To cool a column oven quickly, outside air is led from the instrument's rear panel to the oven's fan. This part is the passage. The datum is the rear panel's outer face, with depths measured inward.

- Passes about 15 L/s of air; a bore under 60 mm would choke it.
- Is welded into a mounting flange with a 70.2 mm hole, between 1.5 and 3.5 mm deep.
- Passes the oven's back plate in a 70.6 mm hole at 234 mm, and the hot liner and fan guard in 73 mm holes.
- Opens into a hood just beyond the guard's front face, at 325 mm.
- An upright 6 mm shaft crosses its axis at 80 mm and turns in it, carrying a flap cut to suit the bore.
- The inner end reaches 425 °C; the panel stays cool.
- 1,000 a year.

The holes along the way suit a round tube of 70 mm outside. I take stainless 304 with a 1.5 mm wall, sawn to 327 mm, so it ends flush with the panel outside and 2 mm beyond the guard's face inside. The bore is 67 mm, and 15 L/s moves through it at 4.3 m/s.

The thin wall also limits the heat that creeps to the panel: 323 mm² of stainless over 0.23 m with 375 K across it passes about 9 W. The tube is held only at its cold end, so it is free to grow inward by about 1.5 mm.

One drilling through both walls, 6.3 mm across and 80 mm from the outer end, is the shaft's bearing. The shaft turns slowly and seldom, so 0.3 mm of play in plain holes is enough, and keeps it from seizing when hot.

The part in CadQuery (millimetres):

```python
"""Intake duct."""

import cadquery as cq

BACK = 540
SHROUD_Y = 215
DUCT_D = 70
DUCT_WALL = 1.5
DUCT_Y = (SHROUD_Y - 2, 262)
DUCT_END = BACK
FLAP_AXIS = (326, 460)


def make_duct(start):
    """The flap shaft runs in its walls. z runs outward from the tube's inner end; the rear panel's outer face, the brief's datum, lies at z = 327."""
    shaft = (
        cq.Workplane("XZ", origin=(0, 0, FLAP_AXIS[1] - start))
        .circle(6.3 / 2)
        .extrude(DUCT_D, both=True)
    )
    return (
        cq.Workplane("XY")
        .circle(DUCT_D / 2)
        .circle(DUCT_D / 2 - DUCT_WALL)
        .extrude(DUCT_END - start)
        .cut(shaft)
    )


result = make_duct(DUCT_Y[0])
```
